This is the front wall of the box beam that carries an aircraft tug's wheel cradle; the tug needs one, so 20 a year.

Take the cradle's roll axis as zero. A hollow steel trunnion, 179.7 mm in diameter, lies on that axis and has to be joined rigidly to the beam. The beam's top plate has its underside 130 mm above the axis, and its bottom plate has its top 140 mm below. The cradle's side walls stand 620 mm to either side. A second, similar wall follows 110 mm behind, centre to centre. Ahead of the front wall the trunnion turns in a bronze bush, whose flange, 226 mm in diameter, ends 0.5 mm from the wall's front face.

With 98 kN of nose load hanging far behind, the two walls grip the trunnion as a couple, and the front one takes up to 660 kN vertically.

Two 70 mm guide rods, 525 mm to each side and 65 mm below the axis, come through the rear wall and must not slide out forward. The beam is exposed to rain and road dirt.

The trunnion is welded in, so the 660 kN passes through the weld and not by bearing. With a 10 mm throat all round, the weld bears 660,000 / (π × 180 × 10) = 117 MPa, where about 240 MPa is allowed in S355. The wall carries the load on to both sides in shear: 660,000 / (2 × 270 × 25) = 49 MPa, against about 200 MPa at yield. So 25 mm of S355 gives a safe wall and enough edge for a heavy weld all round.

It is a flat laser-cut rectangle, 1,240 × 270 mm, which fills the space between the side walls and between the beam's top and bottom plates. Together they close the box that carries the cradle's twist. The beam is zinc-plated after welding.

The hole is cut to 180 mm. That is 0.3 mm over the trunnion, so the trunnion slips in and lines up both walls before welding.

The hole's front edge has a 12 mm bevel at 45° all round, milled after cutting, which the weld fills and where it is ground flush. A bead more than 0.5 mm proud fouls the bush's flange, and on a square edge a fillet with a 10 mm throat would stand 10 × √2 = 14 mm proud. The bevel's 12 mm, less 2 mm for a root that may not fuse, give the same 10 mm throat. A fillet on the rear face is added before the beam's top and bottom plates go on.

There are no holes at the guide rods. The rods end against the solid plate, which stops them toward the front without any extra part.

The part in CadQuery (millimetres):

```python
"""Cradle front web, drawn lying flat: x runs across the tug, y is the height above the ground, with the roll axis at y = 325, and z points to the front."""

import cadquery as cq

PLATE = 20
HEAVY = 25
WELD_PLAY = 0.3  # cut holes over a hub that is welded in
WELD_BEVEL = 12  # takes the front weld, which is ground flush to clear the bush's flange
TOP = 500
ROLL_Z = 325
TRUNNION_D = 180
TRUNNION_PLAY = 0.3
CRADLE_X = 620
CRADLE_BOTTOM = 165
SILL_TOP, RAIL_UNDER = CRADLE_BOTTOM + PLATE, TOP - HEAVY

BEAM_TOP = RAIL_UNDER - PLATE

result = (
    cq.Workplane("XY")
    .moveTo(0, (SILL_TOP + BEAM_TOP) / 2)
    .rect(2 * CRADLE_X, BEAM_TOP - SILL_TOP)
    .moveTo(0, ROLL_Z)
    .circle((TRUNNION_D - TRUNNION_PLAY + WELD_PLAY) / 2)
    .extrude(HEAVY)
    .faces(">Z")
    .edges("%CIRCLE")
    .chamfer(WELD_BEVEL)
)
```
